Nine foam blocks, 13 kg each, make one wall of a seabed lander: three stacks side by side, 1,496 mm long in all and 254 mm thick. They need a shelf under them. Six upright M24 glass-fibre rods tie the wall together at 125, 375 and 625 mm either side of its middle, with 44 mm washers and nuts under the shelf. Two welded arms of 50 mm square tube carry the shelf from the side, at 535 mm either side of the middle. On deck it bears the blocks at 2 g, 2.3 kN; in the sea the wall pulls up by about 1 kN. Four shelves a year are wanted.

The shelf is a beam on two arms, with its ends overhanging. Spread over 1,400 mm, 2.3 kN gives about 212,000 N mm at mid-span. The rod holes take half the width of the upper and lower walls, and a 50 x 50 x 4 mm aluminium tube then keeps a section modulus near 6,300 mm³. The stress is 34 MPa. Welded 6061 yields at about 115, so the wall can stay at 4 mm and the weight low.

The tube is sawn to 1,400 mm, some 48 mm short of the blocks at each end, so the foam stands out past the metal. The end rods still have 75 mm of tube beyond them.

The rod holes are 24.5 mm, drilled through both walls in a jig. The 50 mm face below is wide enough for the washers. Both ends stay open, so the shelf floods and drains by itself. Edges left as sawn are sharp and can cut a hand that reaches under the foam on deck, so both ends are broken by 0.4 mm, inside and out, before the shelf is welded in.

The model, in FreeCAD:

```python
"""Long shelf, along x from one end at x = 0; the wall's middle is at x = 700, and z points up."""

import FreeCAD as App
import Part
from FreeCAD import Vector


def across(xs, d, size):
    """Holes through both walls of a tube."""
    return [Part.makeCylinder(d / 2, size + 2, Vector(x, 0, -size / 2 - 1)) for x in xs]


BAR_CORNER = 3  # the largest corner radius of square tube and bar
STACK_PITCH = 500
ROD_HOLE = 24.5
ROD_PITCH = STACK_PITCH / 2
LOW_RODS = [(k - 2.5) * ROD_PITCH for k in range(6)]
TUBE = 50
TUBE_WALL = 4
LENGTH = 1400
SHELF_EDGE = 0.4  # both open ends are broken by this much, inside and out

bar = Part.makeBox(LENGTH, TUBE, TUBE, Vector(0, -TUBE / 2, -TUBE / 2))
corners = [e for e in bar.Edges if abs(e.CenterOfMass.x - LENGTH / 2) < 1e-3]
bar = bar.makeFillet(min(TUBE_WALL / 2, BAR_CORNER), corners)

inside = TUBE - 2 * TUBE_WALL
bore = Part.makeBox(LENGTH + 2, inside, inside, Vector(-1, -inside / 2, -inside / 2))
part = bar.cut(bore)
part = part.cut(across([700 + y for y in LOW_RODS], ROD_HOLE, TUBE))

ends = [e for e in part.Edges if min(abs(e.CenterOfMass.x), abs(e.CenterOfMass.x - LENGTH)) < 1e-3]
result = part.makeChamfer(SHELF_EDGE, ends)
Part.show(result)
```
